Warning beacons on a driverless vehicle sit inside its rounded front corners, where nothing can knock them off. Each stands in a recess behind a window in the corner's skin. The part to design is the recess's upright wall; 24 a year.

Datum: the corner's vertical axis, and the window's lower edge.

- Skin: 2 mm sheet, outer radius 100. The window spans 86° and is 175 high.
- Flat plates close the recess at the window's lower and upper edges and are welded to the wall.
- Beacon: 48 across and 162 tall, its axis 59.7 from the corner's axis on the window's middle line. It must be seen from ahead and from the side.
- The wall is welded to the skin's inner face, and the outside is ground smooth and painted.
- No load beyond handling. Indoors.

A smooth half-round needs only one rolled strip and has no corners to weld or to collect dirt. I roll it from the same 2 mm DC01 as the skin, which suits thin welding and paint.

The window's half-width at the skin's inner face is 98 × sin 43° = 66.8 mm, and that becomes the wall's inside radius. The recess is then as wide as the window, with no ledge behind its edges.

Short straight legs of 4 mm carry the half-round forward until its outer edges just meet the skin's inner face at radius 98. The weld lies there, and nothing stands out past the skin.

Behind the beacon there are 37 mm of free space, enough for fingers and for light to spread. The height of 175 matches the window and leaves 13 mm above the beacon.

The flat blank is a plain rectangle of about 221 × 175, laser cut.

The model, in CadQuery:

```python
"""Niche wall. Z is the corner's axis, and the window's middle line points to +X. Heights count from the floor: the window's lower edge is at 392."""

import math
import cadquery as cq

CORNER = 100
SKIN = 2
NICHE_Z, NICHE_T = (392, 567), 2


def polar(r, angle):
    return r * math.cos(math.radians(angle)), r * math.sin(math.radians(angle))


NICHE_ANGLE = 86
NICHE_MID, NICHE_R = polar(CORNER - SKIN, NICHE_ANGLE / 2)
NICHE_LIP, NICHE_BACK = NICHE_MID - 1.9, NICHE_MID - 6
NICHE_OUTER = NICHE_R + NICHE_T

wall = (
    cq.Workplane("XY", origin=(0, 0, NICHE_Z[0]))
    .moveTo(NICHE_LIP, NICHE_OUTER)
    .lineTo(NICHE_BACK, NICHE_OUTER)
    .threePointArc((NICHE_BACK - NICHE_OUTER, 0), (NICHE_BACK, -NICHE_OUTER))
    .lineTo(NICHE_LIP, -NICHE_OUTER)
    .lineTo(NICHE_LIP, -NICHE_R)
    .lineTo(NICHE_BACK, -NICHE_R)
    .threePointArc((NICHE_BACK - NICHE_R, 0), (NICHE_BACK, NICHE_R))
    .lineTo(NICHE_LIP, NICHE_R)
    .close()
    .extrude(NICHE_Z[1] - NICHE_Z[0])
)

result = wall
```
